- One of three equal sides of the base frame of a motion platform. It ties two corners together and carries a castor unit at its middle.
- Datum: middle of the rail; x along it, y toward the machine's centre.
- Each end butts on an upright flat rib. The rib's face crosses the rail's centreline at x = ±471 mm, and its normal lies 30° off the rail.
- An 8 mm deck plate lies on top at each end, and a castor pad on top at the middle. Handle lugs stand on the outer face at x = ±(354 ± 98) mm. Anchor flanges meet the inner face low down, x = ±204 to ±281 mm.
- Moving the empty machine: the castor pushes up with 410 N, up to 141 mm outside the centreline.
- Running, anchored: the legs pull the corners apart with up to 7 kN. Tipping moments go into decks and anchors.
- Indoors. 60 a year.

The castor pushes well outside the centreline, so the rail is twisted as well as bent. An open channel or angle would wind up under that, so I choose closed tube: 45 × 30 × 2.5 mm in S235, laid flat, which gives the pad and decks a wide seat to weld on.

Taken as a beam on two supports, it bends with 410 × 942 / 4 = 97 N m. Over a section modulus of about 3,180 mm³ that is 30 MPa. The legs' pull gives 7,000 / 343 = 20 MPa in its own load case. Both are low, and the thin wall still takes MIG welds from lugs and decks.

The piece is just sawn. Each end gets a 30° mitre so that it lies flat on its rib; the side toward the machine's centre is the longer one, 968 mm overall. It has no holes: everything that is fixed to it is welded on.

The part in CadQuery (millimetres):

```python
"""Rail."""

import math
import cadquery as cq

PLATE = 6
APOTHEM = 395  # centre to the outer face of a rail
RAIL_W, RAIL_H, RAIL_WALL, RAIL_R, RAIL_MITRE = 45, 30, 2.5, 3, 30
DECK_OUT = 600

RAIL_MID = APOTHEM - RAIL_W / 2
RAIL_HALF = (DECK_OUT - PLATE - RAIL_MID / 2) / math.cos(math.radians(30))

rail = cq.Workplane("YZ").rect(RAIL_W, RAIL_H).extrude(RAIL_HALF + RAIL_W, both=True).edges("|X").fillet(RAIL_R)
bore = (
    cq.Workplane("YZ")
    .rect(RAIL_W - 2 * RAIL_WALL, RAIL_H - 2 * RAIL_WALL)
    .extrude(RAIL_HALF + RAIL_W, both=True)
    .edges("|X")
    .fillet(RAIL_R - RAIL_WALL)
)

# mitres against the end ribs
slant = RAIL_W * math.tan(math.radians(RAIL_MITRE))
mitred = (
    cq.Workplane("XY")
    .polyline(
        [
            (-RAIL_HALF + slant, -RAIL_W),
            (RAIL_HALF - slant, -RAIL_W),
            (RAIL_HALF + slant, RAIL_W),
            (-RAIL_HALF - slant, RAIL_W),
        ]
    )
    .close()
    .extrude(RAIL_H, both=True)
)

result = rail.cut(bore).intersect(mitred)
```
